This hollow journal carries one side of a robot's wrist, and a fast drive shaft runs through it. Distances are from the wrist's centre, outward along the bend axis.

- Wrist body: 38 mm bore, then a 56 mm recess from 30 to 36 mm, with four M3 threads on a 47 mm circle. Grease inside must stay there.
- Fork cheek: begins at 38 mm. It brings a lip seal for a 30 mm track at 38.5 to 42.5 mm, and a bearing of 25 mm bore at 44 to 51 mm, which is pressed on from outside.
- Drive shaft: 8 mm, up to 3,800 rpm, in two 8 x 16 x 5 mm bearings at 21 to 26 and 47 to 52 mm. An 8 x 14 x 4 mm seal goes at 42 to 46 mm.

The outer bearing takes 300 N while the wrist swings ±135°. One per robot, 400 robots a year.

Seal track, bearing seat and two inner bearings must run true to each other, so this is one turned piece. Strength hardly matters: 300 N at 13.5 mm from the flange gives under 2 MPa. The seal track needs a smooth, hard-wearing surface, so I use C45, induction-harden the track to at least 45 HRC, as plain C45 is much softer, and then grind the track and the bearing seat.

A 38 mm pilot, 9 mm long, centres it in the wrist body. A groove in the pilot takes an O-ring of 2 mm cord, which keeps the grease in. The 55 mm flange, 4 mm thick, lies sunk in the recess and stays 4 mm from the cheek, enough for the 3 mm screw heads.

The 30 mm track ends in a 30° cone that takes 2.5 mm off the diameter, so the lip seal slides on unharmed. The 25 mm seat is 0.008 mm oversize for a press fit. Inside, 16 mm seats at both ends hold the shaft's bearings, with the seal's 14 mm pocket just before the outer one and an 11 mm passage between.

CAD program (FreeCAD, mm):

```python
"""Trunnion. z = 0 is its inner end, 21 mm from the wrist's centre, and z runs outward along the bend axis."""

import math
import FreeCAD as App
import Part
from FreeCAD import Vector


class Turned:
    """A turned piece from z = 0 upward: (diameter, end) of each step outside and inside."""

    def __init__(self, outer, inner, cone=()):
        self.outer = outer
        self.inner = inner
        self.cone = cone  # lead-in for a lip seal at the far end of an outer step: which step, what it takes off the diameter, angle


def polar(radius, angle):
    return radius * math.cos(math.radians(angle)), radius * math.sin(math.radians(angle))


def circle_of(count, diameter, first=0):
    return [polar(diameter / 2, first + 360 * k / count) for k in range(count)]


def box_of(u0, u1, v0, v1):
    return [(u0, v0), (u1, v0), (u1, v1), (u0, v1)]


CLEARANCE = {3: 3.4, 4: 4.5, 5: 5.5, 6: 6.6, 8: 9, 10: 11, 12: 13.5, 16: 18}
LEAD_IN = 0.5
SLIP = 0.02  # H7/h6: a pilot is this much under its bore
TIGHT = 0.008  # k6: a bearing's shaft is this much over its bore
FLOAT = 0.01  # H7: a bearing's seat is this much over its outer ring, which can slide in it
CORD_GROOVE = (2.8, 1.6)
TRUNNION_PILOT, TRUNNION_RING_UP = 38, 3.5
SMALL_BEARING, SIDE_BEARING = (8, 16, 5), (25, 37, 7)  # 688 and 6805; the drive in the other cheek holds the wrist sideways, and the 6805's outer ring can slide
CROSS_SEAL, BEND_SEAL = (8, 14, 4), (30, 37, 4)
SMALL_SEAT = SMALL_BEARING[1] + FLOAT
TRUNNION = Turned(
    [(TRUNNION_PILOT - SLIP, 9), (55, 13), (BEND_SEAL[0], 23), (SIDE_BEARING[0] + TIGHT, 30.5)],
    [(SMALL_SEAT, 5), (11, 21), (CROSS_SEAL[1], 26), (SMALL_SEAT, 30.5)],
    (2, 2.5, 30))  # lead-in to DIN 3760
TRUNNION_SCREWS = circle_of(4, 47, 45)
SCREW_SIZE, SCREW_GRIP = 3, 4


def ring(profile):
    """Revolves (radius, level) corners about the z axis."""
    points = [Vector(r, 0, z) for r, z in profile]
    face = Part.Face(Part.makePolygon(points + points[:1]))
    return face.revolve(Vector(0, 0, 0), Vector(0, 0, 1), 360)


def cleared(shape, spots, size, at, grip):
    holes = [Part.makeCylinder(CLEARANCE[size] / 2, grip, Vector(x, y, at)) for x, y in spots]
    return shape.cut(holes)


def contour(steps, side, lead=LEAD_IN, cone=()):
    """(radius, z) corners of a turned outside (side 1) or bore (side -1), each proud edge chamfered."""
    points, start = [], 0
    for k, (diameter, end) in enumerate(steps):
        r = diameter / 2
        first, last = (n in (-1, len(steps)) or side * (diameter - steps[n][0]) > 0 for n in (k - 1, k + 1))
        fall, angle = (cone[1] / 2, cone[2]) if k in cone[:1] else (lead, 45)
        points += [(r - side * lead, start), (r, start + lead)] if first else [(r, start)]
        points += [(r, end - fall / math.tan(math.radians(angle))), (r - side * fall, end)] if last else [(r, end)]
        start = end
    return points


def lathed(piece):
    return ring(contour(piece.outer, 1, cone=piece.cone) + contour(piece.inner, -1)[::-1])


def ring_groove(bore, z):
    return ring(box_of(bore / 2 - CORD_GROOVE[1], bore, z - CORD_GROOVE[0] / 2, z + CORD_GROOVE[0] / 2))


trunnion = lathed(TRUNNION)
trunnion = trunnion.cut(ring_groove(TRUNNION_PILOT, TRUNNION_RING_UP))
trunnion = cleared(trunnion, TRUNNION_SCREWS, SCREW_SIZE, TRUNNION.outer[0][1], SCREW_GRIP)

result = trunnion
Part.show(result)
```
